- Material rolls of different widths turn on a loose steel bar. A disc at each end keeps the roll from wandering, and this part fixes the disc on the bar.
- Bar: 25 mm in diameter, smooth, without flats or grooves.
- Disc: 135 mm in diameter, 5 mm thick, 25.5 mm bore. Datum: its outer face, z = 0, with z away from the roll.
- The disc must stand square to the bar, and be moved by hand with one key.
- Load: about 100 N along the bar, from a roll that drifts.
- Room: with the widest roll, 68 mm from the disc to the bar's support.
- It turns close to hands and loose cloth, so nothing may stick out.
- 400 a year.

On a smooth bar the disc can be clamped anywhere, so a plain ring with one set screw is enough. It is turned from S235 and welded to the disc.

The bore is 25.1 mm: it slides by hand, yet over a length of 16 mm it keeps the disc nearly square. The disc's own 5 mm couldn't do that.

The outside is 45 mm, which makes the wall 10 mm thick. An M6 x 10 set screw then ends flush with the surface when it presses on the bar, and no head can catch cloth or fingers. The thread sits at mid-length, 8 mm from either face and away from the weld.

Both edges have a 0.5 mm chamfer. Turning, drilling and tapping take minutes, and the steel welds to the disc without preparation.

The part in FreeCAD (millimetres):

```python
"""Disc collar."""

import FreeCAD as App
import Part
from FreeCAD import Vector

ROLL_BAR_D = 25
LEFT = Vector(-1, 0, 0)


def steps(*lands, bore=0, edge=0.5):
    """A stepped round: z0, then (diameter, z) for each land in turn, with a lead-in at both ends."""
    z, profile = lands[0], []
    for d, top in lands[1:]:
        profile += [(d / 2, z), (d / 2, top)]
        z = top
    if edge:
        (r0, z0), (r1, z1) = profile[0], profile[-1]
        profile = [(r0 - edge, z0), (r0, z0 + edge), *profile[1:-1], (r1, z1 - edge), (r1 - edge, z1)]
    profile = [(bore / 2, lands[0]), *profile, (bore / 2, z)]
    points = [Vector(r, 0, h) for r, h in profile]
    face = Part.Face(Part.makePolygon(points + points[:1]))
    return face.revolve(Vector(0, 0, 0), Vector(0, 0, 1), 360)


def make_collar():
    collar = steps(0, (45, 16), bore=ROLL_BAR_D + 0.1)
    # The drill starts 1 mm outside the rim and ends in the bore
    drill = Part.makeCylinder(6 / 2, 12 + 1, Vector(22.5 + 1, 0, 8), LEFT)
    return collar.cut(drill).removeSplitter()


result = make_collar()
Part.show(result)
```
